- Turns the valve of a motor burette. Users lift the motor unit off and put it back, so this gear must find its mesh when pushed in endwise, unseen.
- Datum: the gear motor's face, with the shaft pointing away from it. Shaft 3 mm, flat to 2.5 mm, 10 mm long; the flat covers the last 8 mm.
- Mate: acetal ring gear, module 0.5, 64 teeth, 20°, axis 20.5 mm away. Its teeth lie from 4.2 to 9.2 mm, and their far-from-motor end is plain; the end toward the motor is pointed.
- Room: a pocket 12.5 mm across; a fixed roof lies at 11.5 mm.
- Torque at the ring: 0.7 N m at most, both ways.
- 300 a year.

A centre distance of 20.5 mm at module 0.5 asks for 18 teeth. The pinion sees 0.7 × 18 / 64 = 0.2 N m, or 44 N at the tooth. I make it of brass: over the 3.6 mm where full teeth meet, the root stress is about 80 MPa, too much for a plastic pinion on so small a shaft.

It is turned and hobbed, 5 mm wide. On the end away from the motor, V grooves of 90° are milled along the gaps. They meet over each tooth and leave a ridge instead of a flat, so two teeth that meet end to end slide aside.

The bore has a broached D, 0.03 mm over the shaft. That leaves a film for retaining compound, while the flat carries the torque. The tip diameter of 10 mm leaves 1.25 mm to the pocket all round.

CAD program (CadQuery, mm):

```python
"""Valve pinion. z = 0 is its end toward the motor, 4.6 mm from the motor's face; +z points away from the motor."""

import math
import cadquery as cq


def polar(radius, angle):
    return radius * math.cos(math.radians(angle)), radius * math.sin(math.radians(angle))


BACKLASH = 0.08
FINE_MODULE = 0.5
VALVE_TEETH = 18
RIDGE_DROP = 0.03
SMALL_PINION_H = 5
N20_SHAFT = 3
N20_FLAT = 2.5
VALVE_PINION_FIT = 0.03


def gear_outline(module, teeth):
    """Involute teeth of 20 degrees, the first one on +x."""
    pitch, alpha = module * teeth / 2, math.radians(20)
    base, tip, root = pitch * math.cos(alpha), pitch + module, pitch - 1.25 * module
    middle = (base + tip) / 2

    def half(r):
        angle = math.acos(min(base / r, 1))
        return math.degrees((math.pi * module / 2 - BACKLASH) / (2 * pitch) + math.tan(alpha) - alpha - math.tan(angle) + angle)

    profile = cq.Workplane("XY").moveTo(*polar(root, -half(base)))
    for k in range(teeth):
        turn, step = 360 * k / teeth, 360 / teeth
        profile = (
            profile.lineTo(*polar(base, turn - half(base)))
            .threePointArc(polar(middle, turn - half(middle)), polar(tip, turn - half(tip)))
            .lineTo(*polar(tip, turn + half(tip)))
            .threePointArc(polar(middle, turn + half(middle)), polar(base, turn + half(base)))
            .lineTo(*polar(root, turn + half(base)))
        )
        if k < teeth - 1:
            profile = profile.lineTo(*polar(root, turn + step - half(base)))
    return profile.close()


def groove_depth(teeth, radius):
    return radius * math.tan(math.pi / teeth) + RIDGE_DROP


def point_teeth(body, teeth, bore, z):
    """V grooves of 90 degrees along the gaps of a fine gear's top face; they meet over each tooth, which so ends in a ridge."""
    inner, outer = bore / 2 - 0.7, FINE_MODULE * (teeth + 4) / 2
    deep = groove_depth(teeth, outer)
    section = cq.Wire.makePolygon(
        [
            cq.Vector(outer, 0, z - deep),
            cq.Vector(outer, deep + 0.1, z + 0.1),
            cq.Vector(outer, -deep - 0.1, z + 0.1),
        ],
        close=True,
    )
    groove = cq.Solid.extrudeLinear(
        cq.Face.makeFromWires(section),
        cq.Vector(inner - outer, 0, deep - groove_depth(teeth, inner)),
    )
    grooves = [
        groove.rotate(cq.Vector(0, 0, 0), cq.Vector(0, 0, 1), (360 * k + 180) / teeth)
        for k in range(teeth)
    ]
    return cq.Workplane(obj=body.val().cut(*grooves).clean())


def d_shaft(diameter, flat):
    radius = diameter / 2
    y = flat - radius
    x = math.sqrt(radius**2 - y**2)
    return cq.Workplane("XY").moveTo(-x, y).threePointArc((0, -radius), (x, y)).close()


def small_pinion(teeth, fit):
    shaft = d_shaft(N20_SHAFT + fit, N20_FLAT + fit).extrude(SMALL_PINION_H)
    return gear_outline(FINE_MODULE, teeth).extrude(SMALL_PINION_H).cut(shaft)


pinion = small_pinion(VALVE_TEETH, VALVE_PINION_FIT)
result = point_teeth(pinion, VALVE_TEETH, N20_SHAFT, SMALL_PINION_H)
```
